At each end of a motor's armature, the copper has to be kept off the iron core and the shaft. One piece should do both, and serve either end. We need 1,000 a year.

Measure from the core's end face. The core is 54.8 mm across, with 15 slots between parallel teeth 3.6 mm wide; the slot floors are at radius 15.5 with 0.8 mm corners. Wire fills the slots up to radius 24.9. Slot papers stand 2 mm out of the iron and must pass through. The coil heads fill the space from 2 to 14.5 mm. The shaft is 19 mm across at one end and 16 mm at the other, where the commutator starts 16 mm from the core. An assembly tube must reach the iron round the 16 mm shaft.

Wire is pulled tight over the piece. 60 V, class H winding (180 °C), up to 5,000 rpm.

The shape is a star with a collar, too fine to machine a thousand times a year, so it is injection moulded. PPS with 40% glass stays stiff at the winding's temperature.

The star is 1.5 mm thick and copies the core's teeth and slot floors out to radius 24.9. The slot papers run through it and stand 0.5 mm beyond, so no wire crosses a bare edge.

The collar rises to 14.5 mm, the full height of the coil heads, and stops 1.5 mm before the commutator. Its 19.2 mm bore slips over the thick end of the shaft. At the thin end it leaves a ring of bare iron for the assembly tube.

The collar's wall is 1.3 mm at the root and tapers to about 0.9 mm, with roughly one degree of draft on each side. Where star meets collar, radii of 0.65 and 1.95 mm keep the wall even and ease the corner that the tight wire loads.

CAD program (FreeCAD, mm):

```python
"""End insulator. A star that covers the ends of the teeth, with a drafted collar that covers the shaft."""

import math
import FreeCAD as App
import Part
from FreeCAD import Vector

DRAFT = 0.03  # of mouldings: on the diameter, per length
SLOTS = 15
SLOT_ANGLE = 360 / SLOTS


class MOTOR:
    d, tooth, root, corner, fill = 54.8, 3.6, 15.5, 0.8, 24.9
    star, collar, collar_bore, wall = 1.5, 14.5, 19.2, 1.3
    inner_r = wall / 2  # where the star turns into its collar
    outer_r = inner_r + wall


def flank(a, x, inset=0):
    """Half the width of a slot between parallel teeth, at x."""
    half = math.radians(SLOT_ANGLE / 2)
    return x * math.tan(half) - (a.tooth / 2 + inset) / math.cos(half)


def rounded_polygon(corners):
    points = [Vector(x, y, 0) for x, y, radius in corners]
    starts, ends, arcs = [], [], []
    for i, (x, y, radius) in enumerate(corners):
        point = points[i]
        back = (points[i - 1] - point).normalize()
        ahead = (points[(i + 1) % len(points)] - point).normalize()
        half = back.getAngle(ahead) / 2
        start = point + back * (radius / math.tan(half))
        end = point + ahead * (radius / math.tan(half))
        middle = point + (back + ahead).normalize() * (radius / math.sin(half) - radius)
        starts.append(start)
        ends.append(end)
        arcs.append(Part.Arc(start, middle, end).toShape() if radius else None)
    edges = []
    for i, arc in enumerate(arcs):
        edges.append(Part.LineSegment(ends[i - 1], starts[i]).toShape())
        if arc:
            edges.append(arc)
    return Part.Face(Part.Wire(edges))


def slot_room(a, inset, top):
    """What is left of a slot at that distance from the iron, up to x = top."""
    root = a.root + inset
    side = [(root, flank(a, root, inset), a.corner - inset), (top, flank(a, top, inset), 0)]
    return rounded_polygon([(x, -y, r) for x, y, r in side] + side[::-1])


a = MOTOR

slot, draft = slot_room(a, 0, a.d / 2), a.collar * DRAFT / 2
bore, outside = a.collar_bore / 2, a.collar_bore / 2 + a.wall

profile = rounded_polygon([
    (bore, 0, a.outer_r), (a.fill, 0, 0), (a.fill, a.star, 0), (outside, a.star, a.inner_r), (outside - draft, a.collar, 0),
    (bore + draft, a.collar, 0), (bore, 2 * a.star, 0)])
profile.rotate(Vector(0, 0, 0), Vector(1, 0, 0), 90)
insulator = profile.revolve(Vector(0, 0, 0), Vector(0, 0, 1), 360)

cutter = slot.extrude(Vector(0, 0, a.star))
insulator = insulator.cut([cutter.rotated(Vector(0, 0, 0), Vector(0, 0, 1), i * SLOT_ANGLE) for i in range(SLOTS)])

result = insulator
Part.show(result)
```
